Hot gas leaves the top of a breaker's arc chute and must be broken up and cooled before it reaches the vented cover. Design the part that does this. It also mustn't bridge the steel splitter plates beneath it, which sit at different voltages during an arc.

The chute's two side walls are 2.5 mm thick, with inner faces 66 mm apart. Each has a slot to carry this part, 30 mm long and 2.1 high, centred front to back. The housing around the chute measures 86 mm front to back. The splitters end 5 mm below the slots' lower edge, and the cover begins 10 mm above that edge. The walls are brought together from the sides during assembly, so the part can be trapped between them. Each breaker has three chutes: 9,000 pieces a year.

Gas has to pass through, and the splitters below mustn't be joined electrically, so this is a perforated plate of insulating laminate. GPO-3 in 2 mm sheet is routed to shape. At its nominal thickness it has only 0.1 mm of play in the 2.1 mm slots, and stock sheet can run 0.2 mm or more over, so a thick sheet won't go in. The slots must be cut 2.5 mm high before the walls are made.

The plate is 66 × 84 mm, which fills the chute with 1 mm to spare at front and rear. It has 42 holes of 5 mm on a 10 mm grid. They split the flow into small jets, and the 5 mm webs between them give the gas a surface to strike and lose heat to. The open area is 42 × 19.6 = 825 mm².

A tongue on each side, 26.6 mm long, reaches 2.5 mm into the wall's slot, so the closed walls hold the plate without screws. The router leaves a 1.6 mm radius at each tongue's root. The tongue is therefore 1.7 mm shorter than the slot at each end, and the radius doesn't ride on the slot's edge.

The model, in CadQuery:

```python
"""Chute filter. A pierced baffle that cools the gas.

x runs across the chute, y to the rear and z up. The slots' lower edge is at z = 415, their middle at y = 221.
"""

import cadquery as cq

LINE_SEAT = 264
CHUTE_Y = (178, LINE_SEAT)
CHUTE_HALF = 33
CHUTE_WALL = 2.5
FILTER_Z, FILTER_T, FILTER_SLOT = 415, 2, (206, 236)


def level(z):
    return cq.Workplane("XY", origin=(0, sum(CHUTE_Y) / 2, z))


tabs = level(FILTER_Z).rect(
    2 * (CHUTE_HALF + CHUTE_WALL), FILTER_SLOT[1] - FILTER_SLOT[0] - 2 * 1.7
).extrude(FILTER_T)

# The inside corners of the plate's outline, where the tabs leave its sides
inside_corners = cq.selectors.BoxSelector(
    (-CHUTE_HALF - 1, FILTER_SLOT[0], FILTER_Z + 0.5),
    (CHUTE_HALF + 1, FILTER_SLOT[1], FILTER_Z + FILTER_T - 0.5),
)

baffle = (
    level(FILTER_Z)
    .rect(2 * CHUTE_HALF, CHUTE_Y[1] - CHUTE_Y[0] - 2)
    .extrude(FILTER_T)
    .edges("|Z")
    .fillet(2)
    .union(tabs)
    .edges(inside_corners)
    .fillet(1.6)
)

holes = level(FILTER_Z).rarray(10, 10, 6, 7).circle(2.5).extrude(FILTER_T)

result = baffle.cut(holes)
```
